A wafer gripper clamps the rim of a 300 mm wafer between pads on a fork and two pads on a hinged jaw. This is the jaw's pad.

- Fork pads stand 0.5 mm above the fork's top; the wafer is 0.775 mm thick.
- With the jaw level, its underside lies 2.0 mm above the fork's top, and the pad must then just meet the wafer.
- The jaw is 2 mm thick there, with a 3 mm hole for the pad.
- The wafer's rim runs through the hole's centre. Only its outer 5 mm may be touched.
- Force: 85 N on the two pads together.
- The jaw tilts slightly on thicker film frames.
- No particles, no metal on the work; replaced yearly.
- Two robot hands with two each: 1,200 a year for new machines.

The heights fix how far the pad stands out: 2.0 - 0.5 - 0.775 = 0.725 mm. I turn it from PEEK rod, which is hard-wearing, clean and softer than the wafer.

The head is 8 mm across, so it reaches 4 mm in from the rim. Its flat is 5.5 mm, and from there the face falls 0.1 mm to the edge, so that no edge digs in when the jaw tilts. Half the flat lies on the wafer: 42.5 N / 11.9 mm² = 3.6 MPa, little for PEEK.

The stem is 3.05 mm in diameter, a press fit in the 3 mm hole, and 2 mm long to end flush with the jaw. A small chamfer starts it. No glue or screw is needed, and a worn pad can be pushed out from behind.

CAD program (build123d, mm):

```python
"""Jaw pad, drawn upside down: z = 0 is the jaw's underside, and z points down to the wafer."""

from functools import cache
from build123d import *

WAFER_T = 0.775
PIVOT_Z = 0.5
JAW_SOLE = 1.5
PAD_D, PAD_FLAT, PAD_CROWN, PAD_PROUD, PAD_EDGE, PAD_STEM, PAD_STEM_L, PAD_PRESS = 8, 5.5, 0.1, 0.5, 0.2, 3, 2, 0.05  # crowned, so that no edge digs into the work
JAW_PAD_PROUD = PIVOT_Z + JAW_SOLE - PAD_PROUD - WAFER_T  # on a wafer the jaw is level, and shut empty it dips a little
ON_FACE = (Align.CENTER, Align.CENTER, Align.MIN)


def turned(*steps, z=0, mode=Mode.ADD):
    """A round body from z upward; each step is (diameter, height at which it ends)."""
    points = [(0, z)]
    for d, top in steps:
        points += [(d / 2, points[-1][1]), (d / 2, top)]
    with BuildSketch(Plane.XZ) as half:
        Polygon(*points, (0, points[-1][1]), align=None)
    revolve(half.sketch, Axis.Z, mode=mode)


def lead_in(part, d, z, size=0.5):
    """Chamfers the round edge of that diameter at that height."""
    chamfer([e for e in part.edges().filter_by(GeomType.CIRCLE) if abs(2 * e.radius - d) < 0.1 and abs(e.arc_center.Z - z) < 0.01], size)


def pad(d, proud, top, fall):
    """Its stem is pressed in until the head seats, at z = 0; from a flat top the head falls by so much to its rim."""
    with BuildPart() as p:
        turned((PAD_STEM + PAD_PRESS, 0), (d, proud - fall), z=-PAD_STEM_L)
        with Locations((0, 0, proud - fall)):
            Cone(d / 2, top / 2, fall, align=ON_FACE)
        lead_in(p, PAD_STEM, -PAD_STEM_L, PAD_EDGE)
    return p.part


@cache
def make_jaw_pad():
    return pad(PAD_D, JAW_PAD_PROUD, PAD_FLAT, PAD_CROWN)


result = make_jaw_pad()
```
